Cover a relay's four screw terminals so that a fingertip of 4 mm radius touches no tightened screw. Wires and fork lugs go in with the guard on; it comes off for ring lugs.

Datum: relay centre, z = 0 at the housing's 44.5 × 57.7 mm front rim.

- Load screws: x ±14.4, y 22.1; 4.1 mm wires or 12 mm lugs.
- Control screws: x ±13.1, y −22.1; 6.5 mm lugs.
- Terminal faces: z 1.
- Heads: 5.8 mm across, top z 10.3 tight on 4.1 mm wire.
- Flanges: at least 7 mm across, top z 8.9 as delivered. Threads run out 2.3 mm higher; screws must stay captive without lifting the guard.
- Housing deck: 1.8 mm thick, opening 38 mm wide.
- Housing guides, up to z 10.4: a wall 12 × 1.8 mm behind each load screw, at y 14; a pair of cheeks, 9.6 mm outside, about each control screw, from y −14.9 to −27.5.
- Housing lugs that locate the guard: 5 × 1.5 mm, 1.5 mm high, at x 0, y ±15.6.
- Front cover: seat z 13.8, hooks 16 mm wide and 25.2 mm outside about y −0.8, barbs z 1.2.
- Light pipe: 4.9 × 1.9 mm at x 15.8, y −9.4; its rim, 6.5 × 3.5 mm and 1 mm thick, is held under the cover.
- Fixing screws: y ±23.8, 9 mm washers, driven from the front.

UL 94 V-0; 100,000 a year.

Screw access and finger safety meet in the wells. Each is 7.5 mm wide and 0.7 mm deep, with a 6.2 mm hole in its floor. A 4 mm radius tip enters 2.2 mm, while the head on a 4.1 mm wire lies 2.5 mm down. The floor's underside is at z = 11.3 mm, so a flange meets it after 2.4 mm, when the thread has already let go.

A load entry for 12 mm lugs would admit a fingertip. It is closed by a 0.85 mm panel, scored to 0.25 mm into three strips that the fitter breaks out as needed. Control entries are open, 7 mm wide.

Two hooks, 1.6 mm thick, catch 0.7 mm under the deck. Bending over 13.4 mm strains them 1.5 × 1.6 × 0.7 / 13.4² = 0.9%. Ramped barbs let go when the guard is prised up.

Partitions 25.4 mm apart catch the cover's hooks, and one also stops the control wires. End notches, 13.7 mm wide at the housing, clear the washers.

It is injection moulded in V-0 glass-filled nylon, with 1.2 mm side walls. Openings above the barbs let the mould form them without slides.

The model, in FreeCAD:

```python
"""Finger guard. The housing's front rim, z = 0 in the brief, is at z = 17.2 (SEAM_Z) here."""

import FreeCAD as App
import Part
from FreeCAD import Vector
from math import radians, sqrt, tan

WIDTH, LENGTH, GUARD_LENGTH, CORNER, EDGE = 44.8, 58, 60, 0.5, 0.3
NOTCH_W, NOTCH_Y = 13.4, 24.6
BACK_Z = 0.2
SEAM_Z = 17.2
BEVEL_Z = 18.8
FACE_Z = 30
SEAT_Z = 31
DRAFT = 0.5
PLAY = 0.2
LEAN = tan(radians(DRAFT))
GUARD_ROOT = GUARD_LENGTH + 2 * (BEVEL_Z - BACK_Z) * LEAN  # the guard's length, with its draft carried to the back
WALL, GUARD_WALL, END_WALL, INNER_CORNER = 1.8, 1.2, 2, 0.8
DECK_Z = SEAM_Z - WALL
OPENING_W = 38
FLAT_Y, FLAT_Z = 21.7, (16, 21)
WELL_D, WELL_DEPTH, WELL_FLOOR = 7.5, 0.7, 0.8
STOP_Z = FACE_Z - WELL_DEPTH - WELL_FLOOR
BAY_L = 25.4
PARTITION_T = 1
PARTITION_Z = 18.6
LOAD_ENTRY_W, LOAD_ENTRY_H, CONTROL_ENTRY_H = 12.4, 8, 5.4  # heights above the terminal
PANEL_T, SCORE_T, SCORE_W, PANEL_STRIPS = 0.85, 0.25, 0.6, 3
COVER_W = 44.2
COVER_R = 5
COVER_Y = -0.8
SEAT_L = 31.3
WINDOW_W = 4.9
WINDOW_L = 1.9
WINDOW_AT = (15.8, -8.6)
GUARD_HOOK_W, GUARD_HOOK_T, GUARD_BARB, GUARD_RAMP = 10, 1.6, 0.8, 0.6
COVER_HOOK_W = 16
PIPE_RIM = 0.8
PIPE_RIM_T = 1
PIPE_AT, POCKET_Z = (WINDOW_AT[0], WINDOW_AT[1] + COVER_Y), SEAT_Z - PIPE_RIM_T - PLAY
LOAD_X, CONTROL_X, ROW_Y = 14.4, 13.1, 22.1
HEAD_D = 5.8
TERMINAL_Z = 18.2
CONTROL_W = 7
LOAD_AT = [Vector(x, ROW_Y, 0) for x in (-LOAD_X, LOAD_X)]
CONTROL_AT = [Vector(x, -ROW_Y, 0) for x in (CONTROL_X, -CONTROL_X)]
UP, DOWN = Vector(0, 0, 1), Vector(0, 0, -1)


def both_ways(shape):
    """A shape, and its copy half a turn round."""
    return [shape, shape.rotated(Vector(0, 0, 0), UP, 180)]


def drafted_box(x, y, width, length, z0, z1):
    """A box centred on x, y that narrows with the draft from z0 to z1, up or down."""
    ends = []
    for z in (z0, z1):
        lean = abs(z - z0) * LEAN
        dx, dy = width / 2 - lean, length / 2 - lean
        ends.append(Part.makePolygon([
            Vector(x - dx, y - dy, z), Vector(x + dx, y - dy, z),
            Vector(x + dx, y + dy, z), Vector(x - dx, y + dy, z), Vector(x - dx, y - dy, z)]))
    return Part.makeLoft(ends, True, True)


def case_block(z0, z1, length, inset=0, edge=0):
    """The notched, drafted shape of the case between two levels, or the room inside a wall."""
    corner = INNER_CORNER if inset else CORNER
    inset += (z0 - BACK_Z) * LEAN
    lean = (z1 - z0) * LEAN
    side, end, notch = WIDTH / 2 - inset, length / 2 - inset, NOTCH_W / 2 + inset
    x, y, mouth = side - corner, end - corner, notch + corner  # the axes of the rounded corners
    walls = []
    # Flat walls from point to point, with their lean, and the axis and angle of the round that follows
    for start, stop, shift, axis, angle in (
        ((side, -y), (side, y), (-lean, 0), (x, y), 90),
        ((x, end), (mouth, end), (0, -lean), (mouth, y), 90),
        ((notch, y), (notch, NOTCH_Y), (lean, 0), (0, NOTCH_Y), -180),
        ((-notch, NOTCH_Y), (-notch, y), (-lean, 0), (-mouth, y), 90),
        ((-mouth, end), (-x, end), (0, -lean), (-x, y), 90),
    ):
        a, b, rise = Vector(*start, z0), Vector(*stop, z0), Vector(*shift, z1 - z0)
        walls.append(Part.Face(Part.makePolygon([a, b, b + rise, a + rise, a])))
        walls += Part.makeLine(b, b + rise).revolve(Vector(*axis, z0), UP, angle).Faces
    walls += [w.rotated(Vector(0, 0, 0), UP, 180) for w in walls]
    ends = []
    for z in (z0, z1):
        rim = [e for w in walls for e in w.Edges if abs(e.CenterOfMass.z - z) < 0.01]
        ends.append(Part.Face(Part.Wire(rim)))
    block = Part.makeSolid(Part.makeShell(walls + ends))
    if edge:
        block = block.makeFillet(edge, [e for e in block.Edges if abs(e.CenterOfMass.z - z1) < 0.01])
    return block


def guard_room():
    return case_block(SEAM_Z, FACE_Z - GUARD_WALL, GUARD_ROOT - 2 * (END_WALL - GUARD_WALL), GUARD_WALL, EDGE)


def hook(span, catch_z, width, thick, barb, ramp=0):
    """A snap arm at the +x side of an opening, with a 1:2 lead-in; a barb with a ramp lets go when pulled."""
    x, crest_z = (span - PLAY) / 2, catch_z - ramp
    tip_z = crest_z - 0.3 - 2 * (barb + 0.1)
    lean = (SEAT_Z - tip_z) * LEAN
    points = [(x - lean, SEAT_Z), (x - thick - lean, SEAT_Z), (x - thick, tip_z), (x - 0.1, tip_z),
              (x + barb, crest_z - 0.3), (x + barb, crest_z), (x, catch_z), (x - lean, SEAT_Z)]
    profile = Part.Face(Part.makePolygon([Vector(px, -width, pz) for px, pz in points]))
    arm = profile.extrude(Vector(0, 2 * width, 0))
    return arm.common(drafted_box(0, 0, WIDTH, width, SEAT_Z, tip_z))


def notch_flats():
    """Shallow flats across the seam, on both walls of each notch."""
    width = NOTCH_W + 0.2
    return both_ways(Part.makeBox(width, NOTCH_Y - FLAT_Y, FLAT_Z[1] - FLAT_Z[0],
                                  Vector(-width / 2, FLAT_Y, FLAT_Z[0])))


def cable_entries():
    """Open doorways at the control end. At the load end a thin panel, scored from inside into strips:
    the fitter breaks out one for a thin wire, two for a thick one, all for a lug"""
    end = GUARD_LENGTH / 2
    entries = [drafted_box(at.x, 1 - end, CONTROL_W, 4, SEAM_Z, TERMINAL_Z + CONTROL_ENTRY_H) for at in CONTROL_AT]

    top = TERMINAL_Z + LOAD_ENTRY_H
    entry = drafted_box(0, end - (PANEL_T + 3 + SCORE_T) / 2, LOAD_ENTRY_W, PANEL_T + 3 - SCORE_T, SEAM_Z, top)
    # The strips between the scores, with rounded edges that grow with the draft.
    # They start a little above the seam, where the end slope leaves no panel yet
    pitch = (LOAD_ENTRY_W - SCORE_W) / PANEL_STRIPS
    x, y, out = (pitch - SCORE_W) / 2, end - PANEL_T, end + 1
    outlines = []
    for z in (SEAM_Z + 0.3, top + 1):
        r = (z - SEAM_Z) * LEAN
        m = r * sqrt(0.5)
        a, b, c = Vector(-x - r, out, z), Vector(-x - r, y, z), Vector(-x, y - r, z)
        d, e, f = Vector(x, y - r, z), Vector(x + r, y, z), Vector(x + r, out, z)
        outlines.append(Part.Wire([
            Part.makeLine(a, b),
            Part.Arc(b, Vector(-x - m, y - m, z), c).toShape(),
            Part.makeLine(c, d),
            Part.Arc(d, Vector(x + m, y - m, z), e).toShape(),
            Part.makeLine(e, f),
            Part.makeLine(f, a)]))
    strip = Part.makeLoft(outlines, True, True)
    entry = entry.cut([strip.translated(Vector((i - (PANEL_STRIPS - 1) / 2) * pitch, 0, 0))
                       for i in range(PANEL_STRIPS)])
    return entries + [entry.translated(Vector(at.x, 0, 0)) for at in LOAD_AT]


def hook_windows():
    """Open steel behind the guard's hooks"""
    inner, outer = OPENING_W / 2 - GUARD_HOOK_T / 2, WIDTH / 2 - GUARD_WALL
    return [drafted_box(x, 0, outer - inner, GUARD_HOOK_W + 0.6, SEAT_Z, DECK_Z - GUARD_RAMP)
            for x in (-(inner + outer) / 2, (inner + outer) / 2)]


def end_slopes():
    """The guard's ends stand proud of the housing, and slope back to it."""
    foot = LENGTH / 2 - (SEAM_Z - BACK_Z) * LEAN
    far = GUARD_LENGTH - foot
    points = [(foot, SEAM_Z), (far + 1, SEAM_Z), (far, 2 * BEVEL_Z - SEAM_Z), (foot, SEAM_Z)]
    profile = Part.Face(Part.makePolygon([Vector(-WIDTH, y, z) for y, z in points]))
    return both_ways(profile.extrude(Vector(2 * WIDTH, 0, 0)))


def wells():
    r = WELL_D / 2
    return [Part.makeCone(r, r - WELL_DEPTH * tan(radians(1)), WELL_DEPTH, at + Vector(0, 0, FACE_Z), DOWN)
            for at in LOAD_AT + CONTROL_AT]


def window(margin, z):
    """The indicator's oblong, with a margin all round, from a level up to the seat."""
    x, r = (WINDOW_W - WINDOW_L) / 2, WINDOW_L / 2 + margin
    a, b, c, d = Vector(-x, -r, 0), Vector(x, -r, 0), Vector(x, r, 0), Vector(-x, r, 0)
    oblong = Part.Face(Part.Wire([
        Part.makeLine(a, b),
        Part.Arc(b, Vector(x + r, 0, 0), c).toShape(),
        Part.makeLine(c, d),
        Part.Arc(d, Vector(-x - r, 0, 0), a).toShape()]))
    return oblong.extrude(Vector(0, 0, SEAT_Z - z)).translated(Vector(*PIPE_AT, z))


ceiling = FACE_Z - GUARD_WALL
guard = case_block(SEAM_Z, FACE_Z, GUARD_ROOT, edge=EDGE)
guard = guard.cut(end_slopes())

# Raised seat for the cover
seat = Part.makeBox(COVER_W, SEAT_L, SEAT_Z - ceiling, Vector(-COVER_W / 2, COVER_Y - SEAT_L / 2, ceiling))
seat = seat.makeFillet(COVER_R, [e for e in seat.Edges if e.BoundBox.ZLength > 1])
guard = guard.fuse(seat)
guard = guard.cut(guard_room())
guard = guard.cut(notch_flats())
guard = guard.cut(cable_entries())

# Partitions that catch the cover's hooks; one also stops the control wires
partition_y = (BAY_L + PARTITION_T) / 2
guard = guard.fuse([drafted_box(0, COVER_Y + y, WIDTH - 2 * GUARD_WALL, PARTITION_T, ceiling, PARTITION_Z)
                    for y in (-partition_y, partition_y)])

# Screw wells; their floors guide the heads, and keep a screw that has left its thread
boss_r, boss_h = WELL_D / 2 + 1, ceiling - STOP_Z
guard = guard.fuse([Part.makeCone(boss_r, boss_r - boss_h * tan(radians(5)), boss_h, at + Vector(0, 0, ceiling), DOWN)
                    for at in LOAD_AT + CONTROL_AT])
guard = guard.cut(wells())
guard = guard.cut([Part.makeCylinder(HEAD_D / 2 + PLAY, SEAT_Z - SEAM_Z, at + Vector(0, 0, SEAM_Z))
                   for at in LOAD_AT + CONTROL_AT])

# Openings for the cover's hooks and the light pipe, and a pocket for the pipe's rim
opening_w = COVER_HOOK_W + 2 * PLAY
openings = Part.makeBox(opening_w, BAY_L, SEAT_Z - ceiling, Vector(-opening_w / 2, COVER_Y - BAY_L / 2, ceiling))
openings = openings.cut(Part.makeBox(WIDTH, GUARD_HOOK_W, SEAT_Z - ceiling,
                                     Vector(-WIDTH / 2, -GUARD_HOOK_W / 2, ceiling)))
guard = guard.cut([openings, window(PLAY, ceiling)])
guard = guard.cut(window(PIPE_RIM + PLAY, POCKET_Z))

# Two hooks catch under the housing's deck
guard = guard.cut(hook_windows())
guard = guard.fuse(both_ways(hook(OPENING_W, DECK_Z, GUARD_HOOK_W, GUARD_HOOK_T, GUARD_BARB, GUARD_RAMP)))

result = guard.removeSplitter()
Part.show(result)
```
